- Closes the gear room on the side of a robot's wrist and keeps its grease in.
- Datum: the wrist's bend axis on the joint face; X toward the tool, height measured outward, mm.
- Joint face: flat, X −50 to 118, 52 to each side at most. M4 threads at X −40 (±42), 24 (±45), 70 (±42) and 100 (±40.5).
- Turning gears underneath stand 40 high at X 35, within ±20. From there a bearing block slopes down to 9 high at X 86, within ±18.
- No working load, but the wrist gets knocked against fixtures.
- Washed down: IP67. Liquid sealant is allowed.
- 400 a year.

What lies underneath is high at one end and low at the other, so the cover follows it: a dome 49 mm high over the gears that slopes toward the tool. A plain box of full height would stick out where the wrist works closest to fixtures.

The wall is 5 mm, which leaves about 4 mm over the highest gear and stands a knock. I sand-cast it in A356 round one core. At 400 a year a die would be slow to pay, and thin sheet would dent into the gears.

The flange is 6 mm thick, with eight 4.5 mm holes spaced round the rim so that the sealant is pressed all the way round. Only the joint face is milled. The dome's sides have 3° of draft, and its crown is rounded by 8 mm so that water runs off and nothing catches.

The model, in FreeCAD:

```python
"""Gear cover. Y runs outward along the wrist's bend axis, and the joint face lies at Y 57, so a height in the brief is Y less 57; Z runs to the sides."""

import math
import FreeCAD as App
import Part
from FreeCAD import Vector

CLEAR = {3: 3.4, 4: 4.5, 5: 5.5, 6: 6.6, 8: 9, 10: 11, 12: 13.5, 16: 17.5, 20: 22}
COVER_Y = 57
NOSE_X = 122


def polar(r, angle, centre=(0, 0)):
    return centre[0] + r * math.cos(math.radians(angle)), centre[1] + r * math.sin(math.radians(angle))


def outline(corners):
    """The circles (x, z, radius) that round the corners (x, z, radius)."""
    circles = []
    for before, here, after in zip(corners[-1:] + corners[:-1], corners, corners[1:] + corners[:1]):
        p = Vector(here[0], here[1], 0)
        a = (Vector(before[0], before[1], 0) - p).normalize()
        b = (Vector(after[0], after[1], 0) - p).normalize()
        half = a.getAngle(b) / 2
        centre = p + (a + b).normalize() * (here[2] / math.sin(half))
        circles.append((centre.x, centre.y, here[2]))
    return circles


def belt(circles, y, inset=0):
    """A wire at height y, run anticlockwise round circles (x, z, radius) and drawn in by inset."""
    normals = [math.degrees(math.atan2(b[1] - a[1], b[0] - a[0]) - math.acos((a[2] - b[2]) / math.hypot(b[0] - a[0], b[1] - a[1]))) for a, b in zip(circles, circles[1:] + circles[:1])]
    runs = []
    for (u, v, r), start, end in zip(circles, normals[-1:] + normals[:-1], normals):
        sweep = (end - start) % 360
        points = [polar(r - inset, start + sweep * f, (u, v)) for f in (0, 0.5, 1)]
        runs.append([Vector(x, y, z) for x, z in points])
    edges = []
    for run, following in zip(runs, runs[1:] + runs[:1]):
        edges.append(Part.Arc(*run).toShape())
        edges.append(Part.LineSegment(run[-1], following[0]).toShape())
    return Part.Wire(edges)


def pad(start, end, circles, draft):
    """Raises a drafted solid along Y from start to end."""
    inset = (end - start) * math.tan(math.radians(draft))
    return Part.makeLoft([belt(circles, start), belt(circles, end, inset)], True, True)


COVER_SCREWS = [(x, s * z) for x, z in ((-40, 42), (24, 45), (70, 42), (100, 40.5)) for s in (1, -1)]
COVER_FLANGE, COVER_WALL, COVER_TOP = 6, 5, 106


def cover_sketch():
    return outline([(-50, -52, 14), (30, -52, 60), (NOSE_X - 4, -46, 8), (NOSE_X - 4, 46, 8), (30, 52, 60), (-50, 52, 14), (-51, 0, 400)])


def side_profile(wall):
    """The dome's side view: a flat top that bends down to the nose on a 40 mm radius."""
    nose = Vector(130, 69 - wall, -50)
    bend = Vector(42 - wall / 4, COVER_TOP - wall, -50)
    slope = math.atan2(bend.y - nose.y, nose.x - bend.x)
    reach = 40 * math.tan(slope / 2)
    low = bend + Vector(math.cos(slope), -math.sin(slope), 0) * reach
    middle = bend + Vector(40 * math.sin(slope / 2) - reach, 40 * math.cos(slope / 2) - 40, 0)
    high = bend - Vector(reach, 0, 0)
    back, front = Vector(-50, COVER_Y, -50), Vector(130, COVER_Y, -50)
    top = Vector(-50, COVER_TOP - wall, -50)
    return Part.Face(Part.Wire([
        Part.LineSegment(back, front).toShape(),
        Part.LineSegment(front, nose).toShape(),
        Part.LineSegment(nose, low).toShape(),
        Part.Arc(low, middle, high).toShape(),
        Part.LineSegment(high, top).toShape(),
        Part.LineSegment(top, back).toShape(),
    ]))


def faces_up(face):
    u0, u1, v0, v1 = face.ParameterRange
    return face.normalAt((u0 + u1) / 2, (v0 + v1) / 2).y > 0.5


def cover_dome(wall):
    dome = pad(COVER_Y, COVER_TOP, [(0, 0, 38 - wall), (105, -23, 12.5 - wall), (105, 23, 12.5 - wall)], 3)
    dome = dome.common(side_profile(wall).extrude(Vector(0, 0, 100))).removeSplitter()
    crown = [f for f in dome.Faces if faces_up(f)]
    crown_edges = [e for f in crown for e in f.Edges]
    rim = [e for e in crown_edges if sum(e.isSame(other) for other in crown_edges) == 1]
    return dome.makeFillet(8 - wall, rim)


def gear_cover_skin():
    skin = pad(COVER_Y, COVER_Y + COVER_FLANGE, cover_sketch(), 3)
    skin = skin.fuse(cover_dome(0)).removeSplitter()
    return skin.cut(cover_dome(COVER_WALL)).removeSplitter()


cover = gear_cover_skin()
screws = [Part.makeCylinder(CLEAR[4] / 2, COVER_FLANGE + 2, Vector(x, COVER_Y - 1, z), Vector(0, 1, 0)) for x, z in COVER_SCREWS]
cover = cover.cut(Part.makeCompound(screws))

result = cover
Part.show(result)
```
